A lifting screw runs in a pair of angular-contact bearings, 42 mm outside and 24 mm wide together, let into a steel block. Their seat is also 24 mm deep. Something has to close the seat and keep the outer rings in it.

From the screw's axis, on the block's open face: a 32 mm lock nut turns with the screw and stands 6 mm out of the face. A 40 mm coupling begins 14 mm from the face. Bars stand 37 mm to the left and right. The base plate is 25 mm below, and the block ends 25 mm above.

The lift's weight always pulls the bearings the other way, into the block's shoulder. An end switch stops the lift before it is driven onto its lower stop, so allow 2 kN of push for reversals. We build 400 a year.

Since the working thrust goes into the shoulder, a flat plate is enough: 6 mm S355, laser-cut and zinc-plated.

Its 36 mm hole clears the turning lock nut by 2 mm all round and still covers 3 mm of the outer ring's edge. The outline, 64 by 48 mm, leaves 5 mm to each bar and 1 mm to the base plate. Four M5 screws, 48 by 34 mm apart, go into the block. Plate and heads together take 11 of the 14 mm before the coupling.

Taken as two side strips, 14 mm wide and spanning 34 mm between screws, the plate sees 1,000 × 34 / 8 / (14 × 6² / 6) = 51 MPa at 2 kN.

Seat and bearing pair are both nominally 24 mm. Where tolerances leave the rings below the face, the fitter must shim them. That is the price of a plain plate.

The part in FreeCAD (millimetres):

```python
"""Bearing retainer."""

import FreeCAD as App
import Part
from FreeCAD import Vector

SIDES = (1, -1)  # right, left
CLEAR = {3: 3.4, 4: 4.5, 5: 5.5, 6: 6.6, 8: 9}


def grid(dx, dy, x=0, y=0):
    return [(x + i * dx / 2, y + j * dy / 2) for i in SIDES for j in SIDES]


THRUST_CLEAR = 36
RETAINER_SCREWS = grid(48, 34)
RETAINER_T = 6
RETAINER_SIZE = (64, 48)


def holes(spots, d):
    return [Part.makeCylinder(d / 2, RETAINER_T, Vector(x, y, 0)) for x, y in spots]


length, width = RETAINER_SIZE
plate = Part.makeBox(length, width, RETAINER_T, Vector(-length / 2, -width / 2, 0))
corners = [
    e
    for e in plate.Edges
    if abs(e.Vertexes[0].Z - e.Vertexes[-1].Z) > RETAINER_T / 2
]
plate = plate.makeFillet(4, corners)

retainer = plate.cut(holes([(0, 0)], THRUST_CLEAR) + holes(RETAINER_SCREWS, CLEAR[5]))

result = retainer
Part.show(result)
```
